- One per machine, 2,000 a year: the post that centres and drives a lift-off sample rotor in a vacuum chamber, at 1,400 rpm.
- Heights are from the top face of the magnet hub below, which turns with it.
- Magnet hub: 14.00 mm bore, free for 8 mm down to a bearing.
- Rotor: its conical bore narrows from 18 mm at height 14 to 12 mm at 22, then runs on at 12.2 mm. It rests there by weight alone and must never stick.
- Drive: a 3 x 24 mm cross pin at height 10 engages 3.3 mm slots in the rotor, between radii of about 9 and 12.
- The rotor's top is at 29, the closed lid at 57.
- Users drop the rotor on without looking closely, and turn it by this post while loading, in gloves.
- Torque: at most about 0.5 N m, where the magnets slip (estimate, to be tested).
- Water and ethanol vapour, 50 °C.

A rotor held only by its weight needs a seat that centres it and lets go. I turn the post from 316 bar, which stands the vapour and the daily rubbing of the rotor.

- The cone goes from 18 to 12 mm across in 8 mm, or 20.6° to the axis. It would wedge only with a friction coefficient above tan 20.6° = 0.375.
- The 12 mm shaft runs on above the cone and tapers to 4 mm at its tip, which leads the rotor's 12.2 mm bore on. The tip stands 23 mm above the rotor, enough for two fingers, and 5 mm below the lid.
- The lower spigot is 14.04 mm for a press fit in the hub. It is 7.5 mm long and ends 0.5 mm above the bearing.
- The 18 mm collar rests on the hub. Its cross hole is 3 mm H9, for a centre-grooved stainless pin of 3 x 24 mm, which grips by its grooves and stands out 3 mm each side. Each end carries 500/(2 x 10.5) = 24 N.
- A 2.97 mm hole, to grip a plain pin, would be too tight: a solid 3 mm pin is about 0.03 mm too big for it, 1% of its diameter, and would seize or buckle on its way through 18 mm of 316.

The part in FreeCAD (millimetres):

```python
"""Spindle. z = 0 is the lower end of the spigot; the magnet hub's top face, from which the brief gives heights, is at z = 7.5."""

import FreeCAD as App
import Part
from FreeCAD import Vector

cone_z = 21.5
cone_h = 8
cone_r = 9
shaft_r = 6
spindle_shape = [(6.6, 0), (7.02, 1), (7.02, 7.5), (cone_r, 7.5), (cone_r, cone_z), (shaft_r, cone_z + cone_h), (shaft_r, 48.5), (3.5, 57.5), (2, 59.5)]
drive_pin_z, drive_pin_hole = 17.5, 3  # H9, for a centre-grooved pin


def turned(shape):
    """A solid of revolution about z through the (radius, z) points."""
    points = [(0, shape[0][1])] + shape + [(0, shape[-1][1]), (0, shape[0][1])]
    profile = Part.Face(Part.makePolygon([Vector(r, 0, z) for r, z in points]))
    return profile.revolve(Vector(0, 0, 0), Vector(0, 0, 1), 360)


def rod(at, way, d, length):
    return Part.makeCylinder(d / 2, length, Vector(*at), Vector(*way))


spindle = turned(spindle_shape)
result = spindle.cut(rod((-10, 0, drive_pin_z), (1, 0, 0), drive_pin_hole, 20))
Part.show(result)
```
